- Closes the connector box at the back of a robot's base and holds everything that plugs in there.
- Datum: plate centre, seen from outside, right and up positive.
- Box: flat face of 220 x 160 mm with a 196 x 134 mm opening, corners 30; four M6 threads on 190 x 136.
- Multipole socket at (-19, -1): body 122 x 34, M4 screws on 116 x 44.
- Its cap, or the controller's plug hood, round the same point: M5 screws on 133 x 89. The cap's screws reach 5 mm past its foot.
- Circuit board behind, 8 mm off: M3 standoffs at (±71, 25) and (±71, 59), which also earth the screens of its cables through the plate.
- Air fitting M14x1 at (83, 3); spare cable entry M20x1.5 at (80, -32); M5 earth stud at (86, 44).
- Takes the tug of a heavy cable. IP50.
- 1,000 a year.

Everything here is holes in a flat sheet, so a laser cuts the plate from S235 steel, and the holes that need threads are tapped afterwards. Steel also gives the earth stud a sound footing and holds small threads well.

At 5 mm the sheet carries all threads itself: six turns for M5, seven for M4 and three for the M20x1.5 entry. The thickness also suits the cap's screws. They end flush with the back, and one of them lies right in front of the circuit board.

The outline is 220 x 156 mm, which overlaps the box's opening by 12 mm at the sides and 11 at top and bottom, enough for a seal. The socket's cut-out is 123 x 35, half a millimetre clear all round. Paint keeps rust off. The threads are masked from it, and so is the back of the plate round the earth stud, 14 mm across, and round each standoff, 8 mm across: paint there would insulate the earth lead and the cable screens.

CAD program (CadQuery, mm):

```python
"""Connector plate."""

import cadquery as cq

CLEARANCE = {3: 3.4, 4: 4.5, 5: 5.5, 6: 6.6, 8: 9, 10: 11, 12: 13.5}
BOX_WIDE = 220
PANEL = 5
PANEL_HIGH = 156
CAP_AT = (-19, -1)
SOCKET_BODY = (122, 34)
AIR_IN, AIR_THREAD, SPARE_AT, SPARE_THREAD = (83, 3), 14, (80, -32), 20  # the spare entry is for the cable of a tool
EARTH_AT = (86, 44)
BOARD_AT = (0, 42)


def grid(wide, high, at=(0, 0)):
    return [(at[0] + i * wide / 2, at[1] + j * high / 2) for i, j in ((1, 1), (-1, 1), (-1, -1), (1, -1))]


PANEL_HOLES, CAP_HOLES, SOCKET_HOLES = grid(190, 136), grid(133, 89, CAP_AT), grid(116, 44, CAP_AT)
STANDOFFS = grid(142, 34, BOARD_AT)
PANEL_TAPS = [(CAP_HOLES + [EARTH_AT], 5), (SOCKET_HOLES, 4),
              ([AIR_IN], AIR_THREAD), ([SPARE_AT], SPARE_THREAD), (STANDOFFS, 3)]

window = (
    cq.Workplane("XY", origin=(CAP_AT[0], CAP_AT[1], 0))
    .rect(SOCKET_BODY[0] + 1, SOCKET_BODY[1] + 1)
    .extrude(PANEL)
    .edges("|Z")
    .fillet(2)
)

plate = (
    cq.Workplane("XY")
    .rect(BOX_WIDE, PANEL_HIGH)
    .extrude(PANEL)
    .edges("|Z")
    .fillet(12)
    .cut(window)
)
for points, d in (*PANEL_TAPS, (PANEL_HOLES, CLEARANCE[6])):
    plate = plate.faces(">Z").workplane(origin=(0, 0, PANEL)).pushPoints(points).hole(d)

result = plate
```
